- Sliding pan for six boxes in a row, 127.76 x 85.48 mm (±0.25) and at least 32 mm high, long side across, with five 0.5 mm partitions. Fingers grip the boxes' short ends.
- Deck below: flat, between guides 135.6 mm apart.
- Above the deck: two angle rails. Their flat legs lie at 45.4 mm and reach 12 mm inward from the guides' faces, with stop tongues down to 43.9 mm. Their upright legs hang down to 30.9 mm, with inner faces 134.6 mm apart. The rails' rear ends are 518.1 mm behind the rack's front.
- Lengthwise: a 0.8 mm face plate goes on the front, its outside 5 mm behind the rack's front. The back panel, the end stop, is at 542.3 mm.
- Load: 9 N of boxes. Drawn 458 mm, it overhangs, and its rear rubs up under the rails and catches on the tongues. Held level, it passes.
- -86 °C to 121 °C, no lubricant.
- 4,000 a year.

The pan folds from one laser-cut blank of 0.5 mm stainless 304. It is 134.4 mm wide, for 0.6 mm of play a side, and 531.5 mm long: six 88 mm bays and their walls.

The sides are only 15 mm high, so 17.5 mm of the lowest box stands free for the fingers. They still carry the overhang: about 2.9 N·m at the deck's edge gives some 40 MPa.

The end walls are 43.2 mm high, 2.2 mm under the rails and 0.7 mm under the tongues. The rear wall's top is turned back and down by 10°. Its round bend runs on the rails, its slope leads the drawer in, and its edge meets the back panel.

Flanges on the end walls are welded inside the sides. The rear pair ends in 3 mm lips turned 15° inward, because a drawer lying against one guide would otherwise enter between the rails with at most 0.2 mm to spare, and with none where the welds have drawn a flange out to its side.

CAD program (CadQuery, mm):

```python
"""Drawer. Pan with low sides and tall end walls, from one blank. Origin: middle of the underside."""

from math import cos, radians, sin
import cadquery as cq

LENGTH, WIDTH, HEIGHT = 543.1, 138.2, 187.5
LEVELS, BAYS = 4, 6
SHEET, PLATE = 0.5, 0.8  # thin enough for a rack under 5 kg
BEND_R, HEM_R = 0.8, SHEET  # inside: on the bends of both, and on hems
HEM = HEM_R + SHEET  # a hem's outside radius
CORNER_R = 1.5
HAND_R = 3
HEM_DROP = 2 * HEM - SHEET  # the rack stands on the two hems of its base
PITCH = (HEIGHT - HEM_DROP - SHEET) / LEVELS
DEPTH = LENGTH - PLATE  # from the frame's front to the inside of the back
SHELF_W = WIDTH - 2 * PLATE
BAY_L = 88
BAY_PITCH = BAY_L + SHEET
SETBACK, SIDE_PLAY, HEAD_PLAY = 5, 0.6, 2.2  # HEAD_PLAY: under the rails
DRAWER_L, DRAWER_W, DRAWER_H = BAYS * BAY_PITCH + SHEET, SHELF_W - 2 * (SHEET + SIDE_PLAY), PITCH - 2 * SHEET - HEAD_PLAY
DRAWER_Y = SETBACK + PLATE  # the drawer begins behind its front, a plate that spreads the pull's load
INSIDE_W, SIDE_H = DRAWER_W - 2 * SHEET, 15  # a box is gripped above the low sides
END_TAB = 12
TAB_GAP = 0.2  # between the end walls' flanges and the sides, as bent; the spot welds close it
LEAD_L, LEAD_ANGLE = 3, 15  # the rear flanges end in lips turned inward, which lead them in between the rails
RELIEF, RELIEF_Z = BEND_R + 2 * SHEET + TAB_GAP, 2.5  # corner reliefs: in plan, and up the walls
SKID_R, SKID_ANGLE = BEND_R + SHEET, 10  # the rear wall's top is turned back and down: it leads the drawer in, and runs on its round bend
SKID_LEG = (DEPTH - DRAWER_Y - DRAWER_L + SHEET - SKID_R * (1 + sin(radians(SKID_ANGLE)))) / cos(radians(SKID_ANGLE))  # its edge stops on the back


def channel(workplane, width, height, t, r=BEND_R):
    """Section of a folded U, by its outside sizes."""
    outer = r + t
    return (
        workplane.moveTo(-width / 2, height)
        .vLineTo(outer)
        .tangentArcPoint((outer, -outer))
        .hLineTo(width / 2 - outer)
        .tangentArcPoint((outer, outer))
        .vLineTo(height)
        .hLine(-t)
        .vLineTo(outer)
        .tangentArcPoint((-r, -r))
        .hLineTo(outer - width / 2)
        .tangentArcPoint((-r, r))
        .vLineTo(height)
        .close()
    )


end = DRAWER_L / 2 - SHEET

# End walls and the skid
skid_sin, skid_cos = sin(radians(SKID_ANGLE)), cos(radians(SKID_ANGLE))
walls = (
    cq.Workplane("YZ")
    .moveTo(-end, DRAWER_H)
    .vLineTo(SHEET + BEND_R)
    .tangentArcPoint((BEND_R, -BEND_R))
    .hLineTo(end - BEND_R)
    .tangentArcPoint((BEND_R, BEND_R))
    .vLineTo(DRAWER_H - SKID_R)
    .tangentArcPoint((SKID_R * (1 + skid_sin), SKID_R * skid_cos))
    .polarLine(SKID_LEG, -SKID_ANGLE)
    .polarLine(SHEET, -90 - SKID_ANGLE)
    .polarLine(SKID_LEG, 180 - SKID_ANGLE)
    .tangentArcPoint((-BEND_R * (1 + skid_sin), -BEND_R * skid_cos))
    .vLineTo(BEND_R + SHEET)
    .tangentArcPoint((-BEND_R - SHEET, -BEND_R - SHEET))
    .hLineTo(BEND_R - end)
    .tangentArcPoint((-BEND_R - SHEET, BEND_R + SHEET))
    .vLineTo(DRAWER_H)
    .close()
    .extrude(DRAWER_W / 2 - RELIEF, both=True)
)
walls = walls.edges("|Y and >Z").fillet(CORNER_R)
walls = walls.faces(">Y").edges("not |X").fillet(HAND_R)

# Their flanges, spot welded inside the sides
flanges = channel(
    cq.Workplane("XY", origin=(0, -DRAWER_L / 2, RELIEF_Z)), INSIDE_W - 2 * TAB_GAP, END_TAB, SHEET
).extrude(DRAWER_H - 2 * RELIEF_Z)
rear_flanges = flanges.mirror("XZ")
front_flanges = flanges.edges("|X and >Y").fillet(HAND_R)

# Lips on the rear flanges
lead_sin, lead_cos = sin(radians(LEAD_ANGLE)), cos(radians(LEAD_ANGLE))
lip = (
    cq.Workplane("XY", origin=(0, 0, RELIEF_Z))
    .moveTo(INSIDE_W / 2 - TAB_GAP, DRAWER_L / 2 - END_TAB + SHEET)  # begins inside the flange
    .vLine(-SHEET)
    .tangentArcPoint((-(BEND_R + SHEET) * (1 - lead_cos), -(BEND_R + SHEET) * lead_sin))
    .polarLine(LEAD_L, -90 - LEAD_ANGLE)
    .polarLine(SHEET, 180 - LEAD_ANGLE)
    .polarLine(LEAD_L, 90 - LEAD_ANGLE)
    .tangentArcPoint((BEND_R * (1 - lead_cos), BEND_R * lead_sin))
    .vLine(SHEET)
    .close()
    .extrude(DRAWER_H - 2 * RELIEF_Z)
    .faces("<Y")
    .edges("#Z")
    .fillet(CORNER_R)
)

# Floor and sides
tray = (
    channel(cq.Workplane("XZ"), DRAWER_W, SIDE_H, SHEET)
    .extrude(DRAWER_L / 2 - RELIEF, both=True)
    .edges("|X and >Z")
    .fillet(HAND_R)
)

result = (
    walls.union(front_flanges)
    .union(rear_flanges)
    .union(lip)
    .union(lip.mirror("YZ"))
    .union(tray)
)
```
